Four thin leads cross the roll joint of a robot's forearm, through the middle of a gear whose input spins at up to 4000 rpm. They need a shield that turns with the forearm. It is held in an aluminium sleeve with a 32 mm bore, 32 mm long, that opens in the sleeve's front face. Measured back from that face, the spinning bore, 33 mm in diameter, lies between 51 and 116.5 mm, and a fixed motor plate stands at 130 mm. Bought plastic bushes with a 26 mm shank and a 2 mm flange go into both ends to guide the leads. The shield goes in from the front. Make 400 a year.

The shield is held at one end only and reaches through a fast bore, so it should be light and run clear. I turn it from 6061 tube and keep the drawn 26 mm bore, which takes the bushes.

The long free part is 30 mm outside. That leaves a 2 mm wall, and 1.5 mm all round to the spinning bore. It also slides through the sleeve without rubbing. Only the 27 mm behind the front face grow to 32.08 mm, a press fit of 0.08 mm. Sleeve and tube are both aluminium, so the fit doesn't change with temperature.

A head 36 mm in diameter and 3 mm thick stops against the sleeve's front face and sets the depth. The rear end lies 125 mm back, 8.5 mm past the spinning parts, so the leads never touch them. With the bush's flange on, 3 mm remain to the motor plate.

The part in build123d (millimetres):

```python
"""J4 cable tube: the shield through the roll joint. z runs forward along the joint's axis; the sleeve's front face is at z = 285, and the shield's rear end at z = 160."""

from typing import NamedTuple
from build123d import *

LEAD_IN = 0.5


def outline(plane, points, radius=0.0):
    with BuildSketch(plane) as sketch:
        with BuildLine():
            Polyline(*points, close=True)
        make_face()
        if radius:
            fillet(sketch.vertices(), radius)
    return sketch.sketch


class Round(NamedTuple):
    """A stepped round piece about z: (diameter, up to z) outside and inside, with its edges chamfered."""
    start: float
    outside: list
    inside: list = ()
    edge: float = LEAD_IN

    def wall(self, steps, sign):
        points, z = [], self.start
        for k, (d, to) in enumerate(steps):
            r, below, above = d / 2, steps[k - 1][0] / 2 if k else None, steps[k + 1][0] / 2 if k + 1 < len(steps) else None
            low, high = (0 if not d else self.edge if other is None else max(min(self.edge, sign * (r - other) / 2), 0) for other in (below, above))
            points += [(r - sign * low, z), (r, z + low)] if low else [(r, z)]
            points += [(r, to - high), (r - sign * high, to)] if high else [(r, to)]
            z = to
        return points

    def turn(self):
        inside = self.wall(self.inside or [(0, self.outside[-1][1])], -1)
        revolve(outline(Plane.XZ, self.wall(self.outside, 1) + inside[::-1]), Axis.Z)


def machine(cuts):
    for each in cuts:
        each.cut()


J4_FACE = 236
J4_BEARING = (80, 165, 22)
J4_BEARING_TO = J4_FACE + J4_BEARING[2]
SLEEVE_TO = 285
J4_TUBE = 32
J4_TUBE_BORE = 26
PRESS = 0.08
J4_CABLE_TUBE = Round(160, [(J4_TUBE - 2, J4_BEARING_TO), (J4_TUBE + PRESS, SLEEVE_TO), (J4_TUBE + 4, SLEEVE_TO + 3)], [(J4_TUBE_BORE, SLEEVE_TO + 3)])
shape = J4_CABLE_TUBE
cuts = ()

with BuildPart() as piece:
    shape.turn()
    machine(cuts)

result = piece.part
```
